A screwed plastic nut on a pool cleaner's inner tube is shaken several times a second and must not work loose. This part secures it. Heights are from the nut's outer face.

- Tube groove: 30 mm diameter, from 0.1 to 5.5 mm; the land beyond it is 31.7 mm.
- Nut: pitch 3 mm; its face reaches out to 39.4 mm diameter, with a bore of 35.3 mm.
- Clear space around: 48 mm diameter.
- Fitted from the side by hand; the owner prises it off with a screwdriver and uses it again.
- Axial push: allow 35 N.
- Chlorinated water, no sun.
- 40,000 a year.

Since it goes on from the side and comes off again, an open spring ring fits better than a pin or a second nut.

The bore is 30.1 mm and the mouth 27 mm, so the jaws spread by 3 mm to pass the groove and then close round some 230 degrees of it. They flare outward to start the push. The section is 3.85 mm thick and 5 mm wide, in acetal, which springs back after repeated use.

At 37.8 mm outside, the clip overlaps the nut's face by more than 1 mm a side. With its play in the groove it lets the nut back off by 0.5 mm at most, a sixth of a turn.

It is moulded in two plates and fed at the back, opposite the mouth.

The part in build123d (millimetres):

```python
"""C-clip, drawn about the middle of its width: z = 0 lies 2.8 mm beyond the nut's outer face."""

import functools
import math
from build123d import *

C_CLIP_W = 5
C_CLIP_R = 18.9
C_CLIP_GAP = 27
C_GROOVE_R = 15


def outline(points, plane=Plane.XZ):
    """A face through corner points. A third number rounds that corner; a point given as a list is the middle of an arc."""
    with BuildSketch(plane, mode=Mode.PRIVATE) as sketch:
        with BuildLine():
            ring = [tuple(point[:2]) for point in (*points, points[0])]
            for k, point in enumerate(points):
                if isinstance(point, list):
                    ThreePointArc(*ring[k - 1:k + 2])
                elif not isinstance(points[(k + 1) % len(points)], list):
                    Line(*ring[k:k + 2])
        make_face()
        for x, y, radius in (point for point in points if len(point) == 3):
            fillet(sketch.vertices().sort_by_distance((x, y, 0))[0], radius)
    return sketch.sketch


def turned(points):
    """A solid of revolution about z through (radius, z) points."""
    with BuildPart(mode=Mode.PRIVATE) as part:
        revolve(outline(points), Axis.Z)
    return part.part


@functools.cache
def make_c_clip():
    bore, z = C_GROOVE_R + 0.05, C_CLIP_W / 2
    with BuildPart() as clip:
        add(turned([(bore + 0.1, -z), (C_CLIP_R - 0.1, -z), (C_CLIP_R, 0), (C_CLIP_R - 0.1, z), (bore + 0.1, z), (bore, 0)]))
        jaw = math.sqrt(bore ** 2 - (C_CLIP_GAP / 2) ** 2)
        extrude(outline([(0, 0), (jaw, -C_CLIP_GAP / 2), (jaw + 1, -C_CLIP_GAP / 2), (C_CLIP_R, -C_CLIP_R - 4), (C_CLIP_R + 1, 0),
                         (C_CLIP_R, C_CLIP_R + 4), (jaw + 1, C_CLIP_GAP / 2), (jaw, C_CLIP_GAP / 2)], Plane.XY),
                C_CLIP_W, both=True, mode=Mode.SUBTRACT)
    return clip.part


result = make_c_clip()
```
